- Datum: centre of the cross hole in a motor shaft, z upward; mm.
- The part joins a removable centrifuge rotor to that shaft and centres it at 4,500 rpm.
- Shaft: 8 across, ends at z 5.5; the motor's face is at z -17. A 3 x 28 coiled pin goes through the 3 mm cross hole, and its ends drive a slot in the rotor.
- Rotor bore: 23.1 at z -10.5, 22.7 at z 3.5, then a cone of 20 degrees a side up to 11.8 at z 18.5. Its roof is 3 thick with an 8.5 hole.
- An M8 nut on a spring washer presses on the roof from z 22.1, tightened to 2 N m.
- Loads: 0.13 N m drive, 36 N rotating imbalance.
- Splashed with blood and ethanol; the rotor must lift off by hand.
- Yearly need: 4,000.

True running matters most, so this is one turned piece, with the shaft bore and the rotor's cone cut in the same chucking. Stainless steel 420 stands the splashes, and is passivated.

The body is 22 across, with 0.35 to 0.55 clearance in the rotor's lower bore. Above it the cone matches the rotor's 20 degrees. Its slope, tan 20 = 0.36, exceeds ordinary friction, so the rotor lets go. The cone ends 1 below the rotor's roof, so the nut always pulls on the cone and never on the shoulder.

The 8 mm bore is 20 deep and leaves 2 beyond the shaft's end. The 3 mm cross hole lies 12.5 from the lower face, and the pin stands out 3 each side.

An M8 stud, 14 long, is turned on top, with a relief 6.3 across and 2 long below the thread. The nut pulls about 2 / (0.2 x 0.008) = 1,250 N, or 40 MPa in the relief.

CAD program (CadQuery, mm):

```python
"""Hub. z = 0 is its lower face, 12.5 below the brief's datum; HUB_Z and PIN_Z are heights in the whole machine."""

from math import radians, tan
import cadquery as cq

EDGE = 0.5
SHAFT_D = 8
HUB_Z, HUB_H, HUB_LAND, HUB_D, HUB_BORE, STUD_L, PIN_Z = 95, 30, 17, 22, 20, 14, 107.5
CONE_ANGLE = 20  # a side: steep enough to let go of the rotor
HUB_TOP_D = HUB_D - 2 * (HUB_H - HUB_LAND) * tan(radians(CONE_ANGLE))
STUD_D = 8
RELIEF = 2
RELIEF_D = 6.3
PIN_D = 3


def turned(*profile):
    """A solid of revolution from (r, z) corners."""
    return cq.Workplane("XZ").polyline(profile).close().revolve(360, (0, 0, 0), (0, 1, 0))


def blind_hole(d, depth, drill, drill_depth):
    """A reamed or tapped hole from z = 0 upward, which ends in the drill's point."""
    return turned((0, 0), (d / 2, 0), (d / 2, depth), (drill / 2, depth), (drill / 2, drill_depth), (0, drill_depth + 0.3 * drill))


def cross_hole():
    return cq.Workplane("YZ", origin=(0, 0, PIN_Z)).circle(PIN_D / 2).extrude(15, both=True)


r, top = STUD_D / 2, HUB_H + STUD_L
hub = (
    turned((0, 0), (HUB_D / 2 - EDGE, 0), (HUB_D / 2, EDGE), (HUB_D / 2, HUB_LAND), (HUB_TOP_D / 2, HUB_H), (RELIEF_D / 2, HUB_H),
           (RELIEF_D / 2, HUB_H + RELIEF), (r, HUB_H + RELIEF), (r, top - 1), (r - 1, top), (0, top))
    .cut(blind_hole(SHAFT_D, HUB_BORE, SHAFT_D - 0.2, HUB_BORE + 1))
    .cut(cross_hole().translate((0, 0, -HUB_Z)))
)

result = hub
```
